Two rails carry the jaws of a bag gripper, one on each side of its frame; 600 a year.

Datum is the rail's middle. A side plate holds it on its outer face by two M8 screws, 95 mm to each side of the middle, at half height. Under the rail, on a line 20 mm in from that face, hang at each end a jaw bearing, with M8 screws at 225 and 315 mm, and a cross bar, with M8 screws at 345 and 375 mm. Neither needs more than 10 mm of thread.

Each bearing pulls down with 600 N and along the rail with 1,400 N, 72 mm below half height. The arm lifts the gripper with every sack, so weight counts. Bag dust must not collect in it.

Bending is small: 600 N x 175 mm plus 1,400 N x 72 mm is about 206 N m, or 7 MPa in a section 40 mm wide and 80 mm high. What shapes the rail is metal for the threads.

An extrusion puts it where it is wanted. Top and bottom are 10 mm thick, for the eight M8 threads underneath. A 16 mm web at half height lets the two side screws run 18 mm into solid metal. Two chambers of 28 x 22 mm take out the rest, so 780 mm weighs 4.1 kg; a solid bar would weigh 6.7 kg.

The length leaves 15 mm beyond the last screw. Both chambers are plain rectangles, which end caps can close against dust. The sides are flat. Four shallow grooves, 6 mm wide and 3 mm deep, would save 0.15 kg, but nothing would use them and bag dust would settle in them.

The alloy is 6063-T6, which extrudes well and anodises cleanly. Each rail is sawn to length, then drilled and tapped in a jig.

CAD program (build123d, mm):

```python
"""Gripper rail, drawn from its middle with z along it, y up and x toward the side plate."""

import math
from typing import NamedTuple
from build123d import *

PITCH = {3: 0.5, 4: 0.7, 5: 0.8, 6: 1, 8: 1.25, 10: 1.5, 12: 1.75, 16: 2, 17: 1, 20: 2.5, 22: 1.5, 23: 1, 32: 1.5, 40: 1.5, 45: 1.5}
TAP_DRILL = {3: 2.5, 4: 3.3, 5: 4.2, 6: 5, 8: 6.8, 10: 8.5, 12: 10.2, 16: 14, 20: 17.5}
LEFT = (0, 1, 0)
AHEAD = (1, 0, 0)
BACK = (-1, 0, 0)


class Holes(NamedTuple):
    """Like holes: their mouths, the way into the metal, the size and the depth at that size."""
    at: list
    way: tuple
    d: float
    depth: float
    kind: str = "drill"  # drill, tap, ream, or spot for a flat bottom
    through: bool = False
    under: float = 0  # how much deeper than the reamer the drill goes
    sink: float = 0  # diameter of a 90 degree seat at the mouth


def facing(point, way):
    """The place at point whose z points along way."""
    return Location(Plane(origin=point, x_dir=LEFT if abs(way[0]) > 0.9 else AHEAD, z_dir=way))


def revolved(points):
    """The solid of an outline (diameter, z) about z."""
    return Solid.revolve(Face(Wire.make_polygon([(d / 2, 0, z) for d, z in points])), 360, Axis.Z)


def core_drill(holes):
    """The drill that goes ahead of a tap or a reamer."""
    return {"tap": TAP_DRILL.get(holes.d), "ream": round(holes.d) - (0.5 if holes.d > 8 else 0.2)}.get(holes.kind, holes.d)


def hole_depth(holes):
    """How deep the drill's full diameter goes."""
    return holes.depth + (0 if holes.through else 3 * PITCH[holes.d] if holes.kind == "tap" else holes.under)


def drilled(*groups):
    """What drills, taps and reamers take away."""
    tools = []
    for h in groups:
        core = core_drill(h)
        if h.through:
            outline = [(h.d, h.depth + 1), (0, h.depth + 1)]
        elif h.kind == "spot":
            outline = [(h.d, h.depth), (0, h.depth)]
        else:
            corners = dict.fromkeys([(h.d, h.depth), (core, h.depth), (core, hole_depth(h))])
            outline = [*corners, (0, hole_depth(h) + 0.3 * core)]
        rim = h.sink or (h.d + 1) * (h.kind == "ream")
        mouth = [(0, -1), (rim, -1), (rim, 0), (h.d, (rim - h.d) / 2)] if rim else [(0, -1), (h.d, -1)]
        tool = revolved(mouth + outline)
        tools += [tool.moved(facing(p, h.way)) for p in h.at]
    return tools


def outline_face(outline):
    face = Face(Wire.make_polygon([(x, y, 0) for x, y, _ in outline]))
    for x, y, r in outline:
        if r:
            face = face.fillet_2d(r, [v for v in face.vertices() if math.hypot(v.X - x, v.Y - y) < 1e-6])
    return face


def oblong(x0, x1, y0, y1, r):
    return [(x0, y0, r), (x1, y0, r), (x1, y1, r), (x0, y1, r)]


CROSS_BAR_Y = 95
RAIL_W = 40
RAIL_H = 80
RAIL_HALF = 390
JAW_Y = 270
BLOCK_PITCH = 90
END_BAR_Y = 360
END_SCREW_Y = (-15, 15)
RAIL_ROOMS = [oblong(-14, 14, s * 19 - 11, s * 19 + 11, 0) for s in (1, -1)]
RAIL_OUTLINE = [(sx * x, sx * y) for sx in (1, -1) for x, y in ((20, -40), (20, 40))]  # its sides are flat, as grooves would hold bag dust
RAIL_HOLES = [Holes([(RAIL_W / 2, 0, s * CROSS_BAR_Y) for s in (-1, 1)], BACK, 8, 18, "tap"),
              Holes([(0, -RAIL_H / 2, s * y) for s in (-1, 1) for y in (JAW_Y - BLOCK_PITCH / 2, JAW_Y + BLOCK_PITCH / 2, *(END_BAR_Y + dy for dy in END_SCREW_Y))], LEFT, 8, 10, "tap", True)]

with BuildPart() as rail:
    with BuildSketch():
        Polygon(*RAIL_OUTLINE, align=None)
        for room in RAIL_ROOMS:
            add(outline_face(room), mode=Mode.SUBTRACT)
    extrude(amount=RAIL_HALF, both=True)
    add(drilled(*RAIL_HOLES), mode=Mode.SUBTRACT)

result = rail.part
```
